On each side of a robotic mower, a socket for the sensor hoop hangs through the edge of the floor. This part closes and stiffens the floor's edge round that socket, and gives a transport strap somewhere to hook.

Datum: the socket's axis at the floor's underside, x outward.

- Socket: Ø50, reaching 57 mm down.
- Floor edge above: straight at x = 37 for 40 mm to each side, then falling back toward the machine.
- A tie plate round the socket, 32 mm in radius, lies 30 to 35 mm below the floor and must stay clear.
- Strap pull: 1,000 N downward, rounded up from the 850 N of half a 217 kg machine, paint included, braked at 0.8 g in a van.
- Hands and straps touch the edges. Rain and wet grass.
- 600 a year.

A skirt folded from one strip does all three jobs. I use 3 mm S235, laser-cut, folded twice and welded under the floor.

The front face stands at x = 37, flush with the floor's edge, and is 80 mm wide and 44 mm deep. That leaves 2 mm between its inner side and the tie plate. From each end a wing turns back by about 30° and runs to the line of the socket's axis, 105 mm to either side. The wings taper from 44 to 20 mm deep, so the skirt fades into the floor.

The strap hooks into a wing. No strap hook would get into a hole in the face: the tie plate lies 2 mm behind it, and the socket 9 mm. So each wing has a round hole of 20 mm, centred 25 mm from the fold and 17 mm below the floor. There a hook has over 40 mm of room behind the sheet and 8 mm of steel under it: 1,000 / (2 × 8 × 3) = 21 MPa in shear. The strap takes the front hole, because a roller of the mower's deck sits below the rear one; with a hole in both wings, the same skirt fits either side of the machine. Tumbling takes the sharpness off the edges before welding and powder coating.

The model, in build123d:

```python
"""Outrigger. The skirt round a hoop socket; its origin is on the socket's axis, under the floor."""

from math import radians, tan
from build123d import *

PLATE = 3
SEAM = 0.2  # root gap of a corner weld
SOCKET_X = 328
OUTRIGGER_X, OUTRIGGER_FACE, OUTRIGGER_WING, OUTRIGGER_H = 365, 40, 105, 44
EYE_D, EYE_AT, EYE_DROP = 20, 25, 17  # lashing eyes: diameter, distance from the fold, and depth below the floor
SIDES = (1, -1)


def tand(angle):
    return tan(radians(angle))


def folded(facets, t, r, out, beside=(), edge_break=0):
    """A sheet of thickness t folded to inner radius r from the facets of its outer skin, each a list of corners.

    out is the outer side of the first facet. Every later facet is folded from the first earlier one that shares an edge
    with it; other shared edges, and those shared with the facets beside it, are left as open corner seams. The cut edges are broken by edge_break.
    """
    loops = [[Vector(p) for p in facet] for facet in (*facets, *beside)]
    sides = lambda loop: list(zip(loop, loop[1:] + loop[:1]))
    normal = lambda loop: sum((a.cross(b) for a, b in sides(loop)), Vector()).normalized()

    def shared(i, j):
        return [(k, m) for k, (a, b) in enumerate(sides(loops[i])) for m, (c, d) in enumerate(sides(loops[j]))
                if (a - d).length + (b - c).length < 1e-4 or (a - c).length + (b - d).length < 1e-4]

    if normal(loops[0]).dot(Vector(out)) < 0:
        loops[0].reverse()
    back, folds = [[0.0] * len(loop) for loop in loops], []
    for j in range(1, len(loops)):
        for n, i in enumerate(i for i in range(min(j, len(facets))) if shared(i, j)):
            k, m = shared(i, j)[0]
            if (loops[i][k] - loops[j][m]).length < 1e-4:
                loops[j].reverse()
                k, m = shared(i, j)[0]
            a, b = sides(loops[i])[k]
            angle = normal(loops[i]).get_angle(normal(loops[j]))
            convex = normal(loops[i]).cross(normal(loops[j])).dot(b - a) > 0
            is_fold = n == 0 and j < len(facets)
            back[i][k] = back[j][m] = (r + t * convex) * tand(angle / 2) if is_fold else t * tand(angle / 2) + SEAM / 2
            if is_fold:
                folds.append((i, k, j, m, angle, convex))
    flats = []
    for loop, steps in zip(loops[:len(facets)], back):
        inward = [normal(loop).cross(b - a).normalized() for a, b in sides(loop)]
        flats.append([p + (inward[k - 1] * (steps[k - 1] - steps[k] * c) + inward[k] * (steps[k] - steps[k - 1] * c)) / (1 - c * c)
                      for k, p in enumerate(loop) for c in [inward[k - 1].dot(inward[k])]])
    solids = [Solid.extrude(Face(Wire.make_polygon(flat)), normal(flat) * -t) for flat in flats]
    for i, flat in enumerate(flats if edge_break else []):
        bent = [fold[end + 1] for fold in folds for end in (0, 2) if fold[end] == i]
        free = [(a + b) / 2 - normal(flat) * depth for k, (a, b) in enumerate(sides(flat)) if k not in bent for depth in (0, t)]
        if free:
            solids[i] = solids[i].chamfer(edge_break, None, [solids[i].edges().sort_by_distance(middle)[0] for middle in free])
    for i, k, j, m, angle, convex in folds:
        (a, b), (c, d), n = sides(flats[i])[k], sides(flats[j])[m], normal(flats[i])
        way = (b - a).normalized()
        p, q = a + way * max(0, (d - a).dot(way)), b + way * min(0, (c - b).dot(way))
        axis = Axis(p - n * (r + t), way) if convex else Axis(p + n * r, -way)
        solids.append(Solid.revolve(Face(Wire.make_polygon([p, q, q - n * t, p - n * t])), angle, axis))
    return solids[0].fuse(*solids[1:], tol=1e-4).clean()


x = OUTRIGGER_X - SOCKET_X
face = [(x, -OUTRIGGER_FACE, 0), (x, OUTRIGGER_FACE, 0), (x, OUTRIGGER_FACE, -OUTRIGGER_H), (x, -OUTRIGGER_FACE, -OUTRIGGER_H)]
wings = [[(x, s * OUTRIGGER_FACE, 0), (x, s * OUTRIGGER_FACE, -OUTRIGGER_H), (0, s * OUTRIGGER_WING, -20), (0, s * OUTRIGGER_WING, 0)] for s in SIDES]
with BuildPart() as skirt:
    add(folded([face, *wings], PLATE, PLATE, (1, 0, 0)))
    for s in SIDES:  # a lashing eye in each wing, where a hook has room behind the sheet
        fold, tip = Vector(x, s * OUTRIGGER_FACE, -EYE_DROP), Vector(0, s * OUTRIGGER_WING, -EYE_DROP)
        with Locations(Plane(fold + (tip - fold).normalized() * EYE_AT, z_dir=(OUTRIGGER_WING - OUTRIGGER_FACE, s * x, 0)).location):
            Cylinder(EYE_D / 2, 4 * PLATE, mode=Mode.SUBTRACT)

result = skirt.part
```
